- The arm on top of a model-size rudder, through which a pushrod turns it.
- Datum: the rudder's upright axis, at the level of the rudder's top edge; y aft, x to port.
- Rudder: 6 mm ASA plate on the centreline, with its aft edge at y = 25 mm. A tenon 10 mm long and 2 mm high stands on its top edge, centred at y = 14 mm.
- Pushrod: Ø1.5 mm wire, hooked down from above at x = 20, y = 6 mm. It must turn freely in the arm.
- Force in the rod: up to 11.5 N either way, when the servo stalls at the end of its swing.
- Swing: 25° one way, 29° the other.
- Above the water, in spray and full sun.
- 2 a year.

The rod's 11.5 N at up to 21 mm puts 0.24 N·m on the rudder. The tenon carries it in a slot of 10.2 x 6.2 mm, cemented with 0.1 mm of glue all round. Even without glue, the slot's flanks would see only about 7 MPa at their ends.

The sheet is 2 mm ASA. It equals the tenon's height, so the joint is flush on top, and it cements to the ASA rudder and stands the sun. The hole for the rod is 1.7 mm, which lets the wire turn with little slack, and it keeps over 4 mm of material to the front edge.

The arm is 80 mm wide and 28 mm long. Its aft edge is turned down into a lip of 20 mm, which stiffens the thin plate across its width. Slot, hole and outline are cut flat by laser in one go, then the lip is bent hot to a 4 mm outer radius.

The part in OpenSCAD (millimetres):

```openscad
// Tiller.

$fn = 96;

THIN = 2;
BOND = 0.1;  // glue line
RUDDER_Y = 371;
RUDDER_T = 6;
TILLER_W = 80;
TILLER_Y0 = 372;
TILLER_Y1 = 400;
TILLER_LIP = 20;
TENON_Y = 385;
TENON_L = 10;
ROD_D = 1.5;
ROD_X = 20;
ROD_Y1 = 377;

BEND_R = 2 * THIN;  // outer radius of the bend
eps = 0.01;

// The points of an arc about c, from angle a to angle b.
function arc(c, r, a, b, n = $fn / 4) =
    [for (i = [0 : n]) let (t = a + (b - a) * i / n) c + r * [cos(t), sin(t)]];

// The section of the bent strip: the flat top and the lip that hangs from its end.
module band() {
    start = TILLER_Y0 - RUDDER_Y;
    end = TILLER_Y1 - RUDDER_Y;
    bottom = THIN - TILLER_LIP;
    centre = [end - BEND_R, THIN - BEND_R];

    polygon(concat(
        [[start, THIN]],
        arc(centre, BEND_R, 90, 0),
        [[end, bottom], [end - THIN, bottom]],
        arc(centre, BEND_R - THIN, 0, 90),
        [[start, 0]]
    ));
}

module tiller() {
    difference() {
        rotate([90, 0, 90])
            linear_extrude(TILLER_W, center = true)
                band();

        translate([0, 0, -eps])
            linear_extrude(THIN + 2 * eps) {
                translate([0, TENON_Y - RUDDER_Y])
                    square([RUDDER_T + 2 * BOND, TENON_L + 2 * BOND], center = true);
                translate([ROD_X, ROD_Y1 - RUDDER_Y])
                    circle(ROD_D / 2 + 0.1);
            }
    }
}

tiller();
```
